Dust and oil must be kept out where two finished cables, plugs already fitted, enter a motor. The seal sits on a flat base (z = 0) in a chamber 3 mm long and 19.6 mm wide at the base, narrowing to 19.1 mm at the top, under a roof that rises from about 8.4 mm at the outer end to 12.4 mm at the inner; a 7 mm cable crosses at y = 4.4 with its centre 4.2 mm up, and a 7.5 mm cable at y = -4.4, 4.4 mm up. Below each cable the base has a pad 4 mm wide and 1 mm high. The cover is screwed down over the seal, other parts take the pull on the cables, and 20,000 are needed yearly.

With the plugs in place, closed holes would never go over the cables. Each hole therefore opens downward through a 4 mm slot. The rubber is pushed on from above, and the pads on the base fill the slots again.

NBR suits the oil, and compression moulding suits a small solid part. The mould parts on the rear face, so no flash lies in the cable holes, where it could leak.

Sealing comes from squeeze. The holes are 6.4 and 6.9 mm, each 0.6 mm under its jacket. The top follows the sloping roof but stands 0.9 mm higher, so the cover presses it down. Rubber keeps its volume, so it needs somewhere to go: the part is 2.0 mm thick in the 3 mm chamber, and swells into the rest, on its outer side. The closed chamber leaves about 335 mm³ beside the cables and pads, and the rubber's 294 mm³ fill 88% of that. At 2.4 mm thick it would be about 340 mm³, and the cover would jam on it before it is down.

The part in FreeCAD (millimetres):

```python
"""Grommet. It seals the entry. Its holes are under the jackets' size and open toward the base, whose pads close them, so it pushes on over
the finished cables. It stands higher than its room, and is thinner, to swell."""

import math
import FreeCAD as App
import Part
from FreeCAD import Vector

DRAFT = 1  # on the outer walls of the castings and mouldings
BLOCK_L = 31
BLOCK_H = 14.5
BLOCK_BROW = 9
BLOCK_TOP_X = 4
BLOCK_WALL = 2
BLOCK_RIB_X = 5
PAD_W = 4
GROMMET_W, GROMMET_T, GROMMET_GRIP, GROMMET_SQUEEZE = 19, 2, 0.6, 0.9  # at 2.4 thick it would overfill its room
POWER_D = 7
SIGNAL_D = 7.5
POWER_H, SIGNAL_H = 4.2, 4.4  # the cables' centres above the base
CABLE_Y = 4.4


def slope(height, angle):
    return height * math.tan(math.radians(angle))


BLOCK_CABLES = [(CABLE_Y, POWER_H, POWER_D), (-CABLE_Y, SIGNAL_H, SIGNAL_D)]


def room_height(x):
    """The height of the room inside the cover, under its sloping brow."""
    run, rise = BLOCK_TOP_X - slope(BLOCK_BROW, DRAFT), BLOCK_H - BLOCK_BROW
    return BLOCK_H + ((x - BLOCK_TOP_X) * rise - BLOCK_WALL * math.hypot(run, rise)) / run


def cable_hole(y, height, d):
    """A cable's hole, with the slot for its pad down to the base."""
    r = (d - GROMMET_GRIP) / 2
    half = PAD_W / 2
    z = height - math.sqrt(r**2 - half**2)
    left, right = Vector(0, y - half, z), Vector(0, y + half, z)
    arc = Part.Arc(right, Vector(0, y, height + r), left).toShape()
    slot = Part.makePolygon([left, Vector(0, y - half, 0), Vector(0, y + half, 0), right])
    return Part.Face(Part.Wire([arc] + slot.Edges)).extrude(Vector(BLOCK_L, 0, 0))


back, front = BLOCK_RIB_X - GROMMET_T, BLOCK_RIB_X
side = [
    Vector(back, -GROMMET_W / 2, 0),
    Vector(front, -GROMMET_W / 2, 0),
    Vector(front, -GROMMET_W / 2, room_height(front) + GROMMET_SQUEEZE),
    Vector(back, -GROMMET_W / 2, room_height(back) + GROMMET_SQUEEZE),
]
part = Part.Face(Part.makePolygon(side + side[:1])).extrude(Vector(0, GROMMET_W, 0))
for y, height, d in BLOCK_CABLES:
    part = part.cut(cable_hole(y, height, d))

result = part
Part.show(result)
```
